Customers plug their gripper's signals and air into the top of a robot's forearm. Design the small panel for these connections; 2,000 a year.

Datum: centre of the forearm's milled seat, x along the forearm, y across. The seat is about 39 x 61 mm with M3 threads at x ±14, y ±24. Its middle is open, 22 mm along x and 50 mm along y, for hoses and wires.

The panel holds:
- one round socket: 24 mm square flange, 16.5 mm body through the panel, four M3 x 6 screws on an 18 mm square
- four bulkhead hose fittings with M5 thread and 7 mm hexagon

Nobody can reach behind the panel with a tool once it is on. Expect people to tug at the cables; allow 100 N. It sees workshop air and the odd drip of coolant.

With no access behind, the panel itself must hold the threads; loose nuts would be lost inside the arm. That decides for steel: 3 mm of S235 gives an M5 fitting almost four turns and an M3 screw six. In aluminium of that thickness, repeated tugging and refitting would strip them sooner.

The outline, 36 x 60 mm with 4 mm corners, lies just inside the seat's edge. The socket goes at y −9 in a 17 mm hole. The four fittings stand in a block round y 14, 11 mm apart along the forearm and 10 mm across. That leaves about 2 mm or more between the hexagons, and to the socket's flange, whichever way they end up turned. All of them lie over the open middle of the seat.

Outline and plain holes are laser-cut. The threads are drilled and tapped afterwards, then the plate is tumbled and, with its eight threads plugged, painted against coolant.

The model, in build123d:

```python
"""User plate. The centre of the forearm's seat lies at x -118, y 0, z 54 here, and the plate's underside rests on it."""

import math
from collections import namedtuple
from build123d import *

UP, DOWN, LEFT, RIGHT, FORE, AFT = (Vector(v) for v in ((0, 0, 1), (0, 0, -1), (0, 1, 0), (0, -1, 0), (1, 0, 0), (-1, 0, 0)))
DECK_X, DECK_Z, DECK_L, DECK_W, DECK_T = -118, 54, 36, 60, 3  # plate for user signals and air
THREAD = {3: (0.5, 3.4, 5.5, 2.5), 4: (0.7, 4.5, 7, 3), 5: (0.8, 5.5, 8.5, 4), 6: (1, 6.6, 10, 5), 8: (1.25, 9, 13, 6), 10: (1.5, 11, 16, 8),
          12: (1.75, 13.5, 18, 10)}
LEAD_IN = 0.4
POINT = math.tan(math.radians(20))


def level(z, way=1):
    return Plane((0, 0, z), (1, 0, 0), (0, 0, way))


def outline(plane, corners):
    """A polygon through corners (u, v) or (u, v, radius)."""
    spots = [Vector(c[:2]) for c in corners]
    bends = []
    for k, c in enumerate(corners):
        here, r = spots[k], c[2] if len(c) > 2 else 0
        a, b = (spots[k - 1] - here).normalized(), (spots[(k + 1) % len(spots)] - here).normalized()
        half = math.radians(a.get_angle(b)) / 2
        reach = r / math.tan(half)
        bends.append([here + a * reach, here + (a + b).normalized() * (r / math.sin(half) - r), here + b * reach] if r else [here])
    edges = []
    for bend, following in zip(bends, bends[1:] + bends[:1]):
        edges += [Edge.make_three_point_arc(*bend)] if len(bend) > 1 else []
        edges.append(Edge.make_line(bend[-1], following[0]))
    return plane * Face(Wire(edges))


def turned(plane, profile):
    """A profile of (radius, height) corners, revolved about the plane's normal."""
    return Solid.revolve(outline(Plane(plane.origin, plane.x_dir, -plane.y_dir), profile), 360, Axis(plane.origin, plane.z_dir))


def oblong(w, h, r=0, u=0, v=0):
    return [(u - w / 2, v - h / 2, r), (u + w / 2, v - h / 2, r), (u + w / 2, v + h / 2, r), (u - w / 2, v + h / 2, r)]


def facing(at, way):
    return Plane(at, (0, 1, 0) if abs(way.X) > 0.9 else FORE - way * way.X, way)


def pairs(*spots):
    return [(s * a, b) for a, b in spots for s in (1, -1) if s > 0 or a]


Bolts = namedtuple("Bolts", "spots way size length grip head", defaults=["ISO4762"])
Round = namedtuple("Round", "kind spots way d depth")
Flat = namedtuple("Flat", "plane a b rise cutter")


def tapped(bolts, through=None):
    pitch = THREAD[bolts.size][0]
    return Round("tap", [p - bolts.way * bolts.grip for p in bolts.spots], bolts.way, bolts.size,
                 (through or bolts.length - bolts.grip) + 2.5 * pitch)


def flat_corners(cut):
    a, b = (cut.plane.to_local_coords(Vector(p)) for p in (cut.a, cut.b))
    return oblong(abs(b.X - a.X), abs(b.Y - a.Y), cut.cutter / 2, (a.X + b.X) / 2, (a.Y + b.Y) / 2)


def round_profile(kind, d, depth):
    r = d / 2
    if kind == "tap":
        pitch = THREAD[d][0]
        core, low = r - pitch / 2, depth + 2 * pitch
        return [(0, 0), (r, 0), (r, -depth), (core, -depth), (core, -low), (0, -low - core * POINT)]
    return {"drill": [(0, 0), (r, 0), (r, -depth), (0, -depth - r * POINT)],
            "ream": [(0, 0), (r + LEAD_IN, 0), (r, -LEAD_IN), (r, -depth), (r - 0.1, -depth), (r - 0.1, -depth - 1), (0, -depth - 1 - r * POINT)],
            "bore": [(0, 0), (r + LEAD_IN, 0), (r, -LEAD_IN), (r, -depth), (0, -depth)],
            "spigot": [(r - LEAD_IN, 0), (r + 6, 0), (r + 6, -depth), (r, -depth), (r, -LEAD_IN)],
            "groove": [(r - 1.5, 0), (r + 1.5, 0), (r + 1.5, -depth), (r - 1.5, -depth)],
            "countersink": [(0, 0), (r, 0), (0, -depth)]}.get(kind, [(0, 0), (r, 0), (r, -depth), (0, -depth)])


def machine(cuts):
    """Takes faces, bores and holes off the part that is being built."""
    for cut in cuts:
        if isinstance(cut, Flat):
            extrude(outline(cut.plane, flat_corners(cut)), cut.rise, dir=cut.plane.z_dir, mode=Mode.SUBTRACT, clean=False)
        elif cut.kind == "slot":
            a, b = cut.spots
            with BuildSketch(Plane((a + b) / 2, b - a, cut.way), mode=Mode.PRIVATE) as slot:
                SlotCenterToCenter((b - a).length, cut.d)
            extrude(slot.sketch, cut.depth, dir=-cut.way, mode=Mode.SUBTRACT, clean=False)
        else:
            with Locations(*[facing(p, cut.way) for p in cut.spots]):
                add(turned(Plane.XY, round_profile(cut.kind, cut.d, cut.depth)), mode=Mode.SUBTRACT, clean=False)


DECK_BOLTS = Bolts([Vector(DECK_X + x, y, DECK_Z + DECK_T) for x, y in pairs((14, 24), (14, -24))], UP, 3, 8, DECK_T, "ISO7380")
Sheet = namedtuple("Sheet", "plane rim t openings drilled", defaults=[()])
Opening = namedtuple("Opening", "spots w h r")


def round_holes(spots, d):
    return Opening(spots, d, d, d / 2)


def screw_holes(bolts, play=(0, 0)):
    d = THREAD[bolts.size][1]
    return Opening(bolts.spots, d + play[0], d + play[1], d / 2)


def sheet_face(sheet):
    with BuildSketch() as face:
        if isinstance(sheet.rim, list):
            add(outline(Plane.XY, sheet.rim))
        else:
            Circle(sheet.rim / 2)
        for spots, w, h, r in sheet.openings:
            with Locations(*[tuple(sheet.plane.to_local_coords(Vector(p)))[:2] for p in spots]):
                if w == h == 2 * r:
                    Circle(r, mode=Mode.SUBTRACT)
                elif min(w, h) == 2 * r:
                    SlotOverall(max(w, h), 2 * r, rotation=90 * (h > w), mode=Mode.SUBTRACT)
                else:
                    RectangleRounded(w, h, r, mode=Mode.SUBTRACT)
    return face.face()


def deck_plane(x, y):
    return Plane((DECK_X + x, y, DECK_Z + DECK_T), FORE, UP)


Socket = namedtuple("Socket", "flange pitch tail poles")
SOCKET_12 = Socket(24, 18, 16.5, 12)


def socket_bolts(plane, socket=SOCKET_12):
    half = socket.pitch / 2
    return Bolts([plane.from_local_coords((*p, 3)) for p in pairs((half, half), (half, -half))], plane.z_dir, 3, 6, 3, "ISO7380")


DECK_SOCKET = deck_plane(0, -9)
DECK_PORTS = [deck_plane(x, 14 + y) for x, y in pairs((5.5, 5), (5.5, -5))]
USER_PLATE = Sheet(level(DECK_Z), oblong(DECK_L, DECK_W, 4, DECK_X), DECK_T,
                   [screw_holes(DECK_BOLTS), round_holes([DECK_SOCKET.origin], SOCKET_12.tail + 0.5)],
                   [tapped(socket_bolts(DECK_SOCKET)), Round("tap", [p.origin for p in DECK_PORTS], UP, 5, DECK_T + 2)])
sheet = USER_PLATE

with BuildPart() as part:
    extrude(sheet.plane * sheet_face(sheet), sheet.t, dir=sheet.plane.z_dir)
    machine(sheet.drilled)

result = part.part
```
